A motor's supply cable is connected in this part, which sits on the housing and must keep out hosed water. Datum: the middle of its underside, with y pointing away from the cable. Below is a gasket 1.5 mm thick, to be squeezed to 1.2 mm, and M4 threads on a 44 mm square; leads rise within 11.5 mm of the centre. The terminal board takes M4 screws at (±33, −21), seated 13 mm up, and rests a rib on the floor 3 mm up. Its studs end 30 mm up and need 9.5 mm to earthed metal. The lid is 84 mm square with 6 mm corners, takes M4 screws on a 70.5 mm square, and its inside lies 5.6 mm above the rim. An earth screw and an M16 × 1.5 cable entry are needed. The box must refit in quarter turns. Make 20,000 a year.

Walls, posts and bosses in one piece that also conducts to earth point to die-cast A380, with 3 mm walls and 1.5° of draft.

The height follows from the studs: 30 + 9.5 − 5.6 = 33.9 mm, so the rim is at 34 mm. It is faced for the lid's gasket.

Under the floor, four stops 1.2 mm high surround the screw holes. They set the gasket's squeeze and touch the housing, which earths the box. The 30 mm hole lies in the middle, so the leads still reach after a quarter turn.

Two posts carry the board and a third, near the entry, the earth screw. All end 13 mm up and join a wall for stiffness and metal flow.

At the entry the wall is 7 mm thick, for more than four turns of thread. The hole is square to the sloping wall, so a gland seats flat without a spot face. The lid's corner bosses are cored from below to avoid thick lumps.

The part in build123d (millimetres):

```python
"""Terminal box."""

from math import radians, tan
from build123d import *

DRAFT = 2
TAP_DRILL, CLEAR = {3: 2.5, 4: 3.3, 5: 4.2}, {3: 3.4, 4: 4.5, 5: 5.5}
TAP_RUNOUT = 1.5
PAD_SCREWS = 44
BOX_W = 84
BOX_R = 6
BOX_H = 34
BOX_WALL = 3
BOX_DRAFT = 1.5
LID_SCREWS = 70.5
LID_TAP = 11
BASE_GASKET_T = 1.5
SQUEEZED = 0.8
STOP_D, LID_BOSS = 7, 5.5  # stops under the floor, round the screws, set the gasket's squeeze and carry the earth to the housing
ROOM_R = 1.4
ENTRY_D = 16
ENTRY_Z = 20
ENTRY_WALL = 7
FLOOR_HOLE = 30
POST_H, POST_TAP, EARTH_POST = 13, 9, (-20, -32)
BOARD_Y = 6.5
EARS = [(-33, -27.5), (33, -27.5)]


def square(pitch):
    return [(a * pitch / 2, b * pitch / 2) for a in (-1, 1) for b in (-1, 1)]


def turned(*profile, rounds=()):
    """A solid of revolution about z from (r, z) corners; rounds are (corner, radius)."""
    with BuildPart() as part:
        with BuildSketch(Plane.XZ) as half:
            Polygon(*profile, align=None)
            for corner, radius in rounds:
                fillet(half.vertices().sort_by_distance((*profile[corner], 0))[0], radius)
        revolve(axis=Axis.Z)
    return part.part


def tapped(size, depth):
    """The room of a blind tapped hole that goes down from z = 0."""
    r, floor = TAP_DRILL[size] / 2, depth + TAP_RUNOUT
    return turned((0, 0), (size / 2, 0), (size / 2, -depth), (r, -depth), (r, -floor), (0, -floor - 0.6 * r))


def cored(d, length, angle=DRAFT):
    """The room of a core pin, d across at z = 0 and wider above."""
    return turned((0, 0), (d / 2, 0), (d / 2 + length * tan(radians(angle)), length), (0, length))


def room_outline(width, screws, boss):
    """A square room less a screw boss in each corner."""
    with BuildSketch() as room:
        Rectangle(width, width)
        with Locations(square(screws + 2 * boss)):
            RectangleRounded(4 * boss, 4 * boss, boss, mode=Mode.SUBTRACT)
        fillet([v for v in room.vertices() if max(abs(v.X), abs(v.Y)) > width / 2 - 0.01], ROOM_R)
    return room.sketch


POSTS = [(x, BOARD_Y + y) for x, y in EARS] + [EARTH_POST]
ENTRY = Plane(Pos(0, (BOX_H - ENTRY_Z) * tan(radians(BOX_DRAFT)) - BOX_W / 2, ENTRY_Z) * Rot(X=90 + BOX_DRAFT))


def box_body():
    """The terminal box as cast."""
    with BuildPart() as box:
        with BuildSketch(Plane.XY.offset(BOX_H)):
            RectangleRounded(BOX_W, BOX_W, BOX_R)
        extrude(amount=-BOX_H, taper=BOX_DRAFT)
        fillet(box.edges().group_by(Axis.Z)[0], 2)
        with BuildPart(mode=Mode.SUBTRACT) as room:
            with BuildSketch(Plane.XY.offset(BOX_H)):
                add(room_outline(BOX_W - 2 * BOX_WALL, LID_SCREWS, LID_BOSS))
            extrude(amount=BOX_WALL - BOX_H, taper=BOX_DRAFT)
            fillet(room.edges().group_by(Axis.Z)[0], 0.5)
        with Locations(Pos(Z=20) * Rot(X=180)), Locations(square(LID_SCREWS)):  # corners cored from below
            add(cored(4, 20), mode=Mode.SUBTRACT)
        with BuildSketch():
            with Locations(square(PAD_SCREWS)):
                Circle(STOP_D / 2)
        extrude(amount=-BASE_GASKET_T * SQUEEZED, taper=3)
        # posts for the board and the earth screw, and a thicker wall for the entry
        with BuildSketch(Plane.XY.offset(POST_H)):
            for place, toward_wall in zip(POSTS, (180, 0, -90)):
                with Locations(Pos(*place) * Rot(Z=toward_wall)):
                    Circle(4.5)
                    Rectangle(BOX_W / 2 - BOX_WALL - max(map(abs, place)), 9, align=(Align.MIN, Align.CENTER))
        extrude(amount=1 - POST_H, taper=-3)
        with BuildSketch(Plane((0, ENTRY_WALL / 2 - BOX_W / 2 + 1, ENTRY_Z + 11))):
            RectangleRounded(22, ENTRY_WALL - 2, 1.5)
        extrude(amount=-ENTRY_Z - 9, taper=-BOX_DRAFT)
        with BuildSketch():
            Circle(FLOOR_HOLE / 2)
        extrude(amount=BOX_WALL, taper=-5, mode=Mode.SUBTRACT)
    return box.part


with BuildPart() as box:
    add(box_body())
    with Locations((0, 0, BOX_H)), Locations(square(LID_SCREWS)):
        add(tapped(4, LID_TAP), mode=Mode.SUBTRACT)
    with Locations((0, 0, POST_H)), Locations(POSTS):
        add(tapped(4, POST_TAP), mode=Mode.SUBTRACT)
    with Locations(square(PAD_SCREWS)):
        Hole(CLEAR[4] / 2)
    with BuildSketch(ENTRY):
        Circle(ENTRY_D / 2)
    extrude(amount=-ENTRY_WALL, mode=Mode.SUBTRACT)

result = box.part
```
